The rear half of a three-pole breaker's case, 97 by 160 mm, stands on an earthed plate, carries parts at 480 V and must survive a 14 kA fault; 3,000 are needed a year. From the middle of its back (x across, y toward the line end, z forward), poles lie at x 0 and ±35, shafts of 12 and 8 mm turn at y -12, z 20 and y -40, z 38, a 4.5 mm spring under the thinner shaft's tab stands at x -18, y -49, z 26.5, 13 mm square lugs stand at y ±70, z 27 on straps 10 wide and 2 thick, held by M4 screws from behind, arc chutes 23 wide fill y 30 to 53, and the cover closes at z 52 with 3.5 mm tapping screws at x ±17.5, y ±73. M3 screws from behind hold the live mechanism (x 0, y ±10) and a release in each pole (y -31), seated at z 8; M4 screws in any two opposite corners of x ±17.5, y ±62 hold the case, and a key must reach each pole's setting screw, at z 15.5, from the load end.

Arcs and live metal call for BMC, which doesn't melt. It is compression moulded and parted at z 52, with the pockets open to the front or the back. Both shafts lie in round-bottomed slots that run up to the seam, so they drop in, with 0.3 mm of play.

Chambers 20 mm wide leave 15 mm of wall between the poles, except beside the mechanism and the arc chutes. I core the thick walls from behind, 6 wide; beside the chutes about 3 mm remains on each side of the core. The case's outer walls need as much there: the chutes' pockets are 24 wide and in a plain case 97 mm wide would leave only 1.5 mm, on which each 0.1 MPa of arc pressure puts at least 0.5 x 0.1 x (24.2 / 1.5)² = 13 MPa, four times what a 3 mm wall bears. I wouldn't trust that with a 14 kA fault. So both sides have a pad 1.5 mm thick on the outside, from y 27 to 57 and over the full height, which makes the wall 3 mm and the case 100 mm wide there. The bend of the plate's turned-up edge, the nearest thing beside them, stays over 0.5 mm clear. The sum takes the wall as held at both ends of the pocket, but toward the load end it runs on for 88 mm, 3.5 mm thick, with nothing across it, and bends more than that. So the pads alone don't prove the case: finished breakers with them must still pass a 14 kA test.

The M3 heads are live and face an earthed plate. They sink 4.5 mm into the back, which leaves 2.1 mm over a 2.4 mm head for sealing resin and 3.5 mm of floor under it. Slots 3 mm wide between the lugs lengthen the path over the surface. A rib up to z 17 parts the mechanism from the line side. The key's ways run across the mould's draw, so they are drilled afterwards, 2.5 mm wide.

The model, in build123d:

```python
"""Breaker base."""

from itertools import pairwise
from math import radians, tan
from build123d import *

DRAFT, FINE_DRAFT = 1, 0.6
PLAY = 0.2
M3_CLEAR = 3.4
M4_CLEAR = 4.5
M4_HEAD_CLEAR = 9
PILOT = {2.2: 1.8, 2.9: 2.4, 3.5: 2.9}  # at the mouth, for tapping screws in mouldings
BREAKER_W, BREAKER_L = 97, 160
POLE_PITCH = 35
POLES = (-POLE_PITCH, 0, POLE_PITCH)
BREAKER_FLOOR = 8
BREAKER_SEAM = 52
CHAMBER_W = 20
CHAMBER_L = 117
BAY_W, BAY_Y = 34, (-28, 27.5)  # room of the mechanism
BAY_BARRIER_Y, BAY_BARRIER_Z = (21, 24), 17
SEAL_D = 6.5
SEALED_SEAT = 4.5
CHUTE_W, CHUTE_Y, CHUTE_PLAY, JOURNAL_PLAY = 22, (30, 53), 0.6, 0.15
CHUTE_PAD_T, CHUTE_PAD_Y = 1.5, (27, 57)  # on the case's sides
LUG_Y, LUG_Z, LUG_POCKET_W, LUG_SCREW_SEAT = 70, 27, 15, 21
LUG_POCKET_END, WIRE_MOUTH_W, WIRE_MOUTH_Z = 77.2, 7.6, (31.5, 40)
CREEP_GROOVES, CREEP_GROOVE_W, CREEP_GROOVE_Y, CREEP_GROOVE_H = (-21, -14, 14, 21), 3, 68, 38
WALL_CORE_W, WALL_CORES = 6, {(31, 55): 46, (-55, -31): 22}  # between the poles: span of Y, and depth from behind
BREAKER_HOLES, BREAKER_SCREW_SEAT = [(x, y) for y in (-62, 62) for x in (-17.5, 17.5)], 49
COVER_SCREWS = [(x, y) for x in (-17.5, 17.5) for y in (-73, 73)]
COVER_PILOT_L = 11
STRAP_T, STRAP_W, STRAP_END, STRAP_RISER = 2, 10, 76, 55
STRAP_GROOVE = 1.5
ARC_STAKE = (11, 0.4)
CROSSBAR_AT = (-12, 20)
CROSSBAR_D = 12
MECH_SCREWS = [(0, -10), (0, 10)]
TRIP_AT = (-40, 38)
TRIP_D = 8
TRIP_TAB_X = -18
TRIP_SPRING_Y = -49
TRIP_SPRING_SEAT = 26.5
TRIP_SPRING_BORE = 5.2
TAB_ROOM_W, TAB_ROOM_L, TAB_ROOM_Z = 7, 13.5, 33.5
TRIP_YOKE_SCREW = -31
CALIBRATION_Z = 15.5
CALIBRATION_WAY_D = 2.5
SEALED_SCREWS = MECH_SCREWS + [(x, TRIP_YOKE_SCREW) for x in POLES]


def mid(size, centre=0):
    """The span of that size about a centre."""
    return centre - size / 2, centre + size / 2


def sided(side, span, centre=0):
    """A span on one side (1 or -1) of a centre."""
    return tuple(sorted(centre + side * end for end in span))


def rect(u, v, r=0):
    with BuildSketch() as sketch:
        with Locations((sum(u) / 2, sum(v) / 2)):
            Rectangle(u[1] - u[0], v[1] - v[0])
        if r:
            fillet(sketch.vertices(), r)
    return sketch.sketch


def outline(points, r=0):
    clockwise = sum((b[0] - a[0]) * (b[1] + a[1]) for a, b in pairwise([*points, points[0]])) > 0
    with BuildSketch() as sketch:
        Polygon(*(points[::-1] if clockwise else points), align=None)
        if r:
            fillet(sketch.vertices(), r)
    return sketch.sketch


def lay(solid, span, axis, mode):
    """Adds a feature that was grown from z = 0 to the piece in hand, from span[0] toward span[1] along the axis."""
    plane, sense = {"X": (Plane.YZ, 1), "Y": (Plane.XZ, -1), "Z": (Plane.XY, 1)}[axis]
    if (span[1] - span[0]) * sense < 0:
        solid = solid.mirror(Plane.XY)
    add(plane.offset(sense * span[0]).location * solid, mode=mode)


def pad(sketch, span, axis="Z", draft=0, mode=Mode.ADD):
    """Extrudes a sketch over a span; with draft it narrows from the span's start."""
    with BuildPart() as feature:
        extrude(sketch, abs(span[1] - span[0]), dir=(0, 0, 1))
    walls = feature.faces().filter_by(Plane.XY, reverse=True)
    lay(feature.solid().draft(walls, Plane.XY, draft) if draft else feature.part, span, axis, mode)


def cut(sketch, span, axis="Z", draft=0):
    pad(sketch, span, axis, draft, Mode.SUBTRACT)


def boss(points, d, span, axis="Z", draft=0, mode=Mode.ADD):
    length = abs(span[1] - span[0])
    with BuildPart() as feature:
        with Locations(*[(u, v, length / 2) for u, v in points]):
            if draft:
                Cone(d / 2, d / 2 - length * tan(radians(draft)), length)
            else:
                Cylinder(d / 2, length)
    lay(feature.part, span, axis, mode)


def bore(points, d, span, axis="Z", draft=0):
    boss(points, d, span, axis, draft, Mode.SUBTRACT)


def journal(at, d, span):
    """A round-bottomed slot from the base's seam down to a shaft."""
    half = d / 2 + JOURNAL_PLAY
    flare = half + (BREAKER_SEAM - at[1]) * tan(radians(FINE_DRAFT))
    bore([at], 2 * half, span, "X")
    cut(outline([(at[0] - half, at[1]), (at[0] + half, at[1]), (at[0] + flare, BREAKER_SEAM), (at[0] - flare, BREAKER_SEAM)]), span, "X")


drilled = True

room, end, seat = (BREAKER_SEAM, BREAKER_FLOOR), BREAKER_L / 2 + 2, LUG_Z - STRAP_T
with BuildPart() as base:
    pad(rect(mid(BREAKER_W), mid(BREAKER_L), 2), (BREAKER_SEAM, 0), draft=FINE_DRAFT)
    pad(rect(mid(BREAKER_W + 2 * CHUTE_PAD_T), CHUTE_PAD_Y), (BREAKER_SEAM, 0), draft=FINE_DRAFT)  # backs the outer chutes' walls against the arc's pressure
    cut(rect(mid(BAY_W), BAY_Y), room, draft=FINE_DRAFT)
    for x in POLES:
        cut(rect(mid(CHAMBER_W, x), mid(CHAMBER_L)), room, draft=FINE_DRAFT)
        cut(rect(mid(CHUTE_W + 2 * (ARC_STAKE[1] + CHUTE_PLAY), x), (CHUTE_Y[0] - CHUTE_PLAY, CHUTE_Y[1] + CHUTE_PLAY)), room, draft=FINE_DRAFT)
        for side in (1, -1):  # a pocket for each lug, with a groove for its strap and a mouth for its wire, and one behind it for its screw
            cut(rect(mid(LUG_POCKET_W, x), sided(side, (STRAP_RISER, LUG_POCKET_END))), (BREAKER_SEAM, seat + STRAP_GROOVE), draft=FINE_DRAFT)
            cut(rect(mid(STRAP_W + 2 * PLAY, x), sided(side, (STRAP_RISER, STRAP_END + 2 * PLAY))), (seat + STRAP_GROOVE, seat), draft=DRAFT)
            cut(rect(mid(WIRE_MOUTH_W, x), sided(side, (LUG_Y, end))), (BREAKER_SEAM, WIRE_MOUTH_Z[0]), draft=FINE_DRAFT)
            cut(rect(mid(LUG_POCKET_W, x), sided(side, (LUG_Y - LUG_POCKET_W / 2, end))), (0, LUG_SCREW_SEAT), draft=DRAFT)
    for side in (1, -1):
        for x in CREEP_GROOVES:
            cut(rect(mid(CREEP_GROOVE_W, x), sided(side, (CREEP_GROOVE_Y, end))), (0, CREEP_GROOVE_H), draft=FINE_DRAFT)
        for span, depth in WALL_CORES.items():
            cut(rect(mid(WALL_CORE_W, side * POLE_PITCH / 2), span, 2), (0, depth), draft=DRAFT)
    pad(rect(mid(BAY_W + 1), BAY_BARRIER_Y), (BREAKER_FLOOR, BAY_BARRIER_Z), draft=DRAFT)  # parts the live mechanism from the line strap
    journal(CROSSBAR_AT, CROSSBAR_D, mid(2 * POLE_PITCH))
    journal(TRIP_AT, TRIP_D, mid(2 * POLE_PITCH))
    cut(rect(mid(TAB_ROOM_W, TRIP_TAB_X), (TRIP_AT[0] - TAB_ROOM_L, TRIP_AT[0])), (BREAKER_SEAM, TAB_ROOM_Z), draft=FINE_DRAFT)
    bore([(TRIP_TAB_X, TRIP_SPRING_Y)], TRIP_SPRING_BORE, (TRIP_AT[1], TRIP_SPRING_SEAT), draft=FINE_DRAFT)
    bore([(x, side * LUG_Y) for x in POLES for side in (1, -1)], M4_CLEAR, (LUG_SCREW_SEAT, LUG_Z), draft=FINE_DRAFT)
    bore(SEALED_SCREWS, M3_CLEAR, (SEALED_SEAT, BREAKER_FLOOR), draft=FINE_DRAFT)
    bore(SEALED_SCREWS, SEAL_D, (0, SEALED_SEAT), draft=DRAFT)
    bore(BREAKER_HOLES, M4_CLEAR + 1, (0, BREAKER_SCREW_SEAT), draft=FINE_DRAFT)
    bore(BREAKER_HOLES, M4_HEAD_CLEAR, (BREAKER_SEAM, BREAKER_SCREW_SEAT), draft=DRAFT)
    bore(COVER_SCREWS, PILOT[3.5], (BREAKER_SEAM, BREAKER_SEAM - COVER_PILOT_L), draft=FINE_DRAFT)
    if drilled:  # a key's way to the calibration screws
        bore([(x, CALIBRATION_Z) for x in POLES], CALIBRATION_WAY_D, (-LUG_Y, -STRAP_RISER), "Y")

result = base.part
```
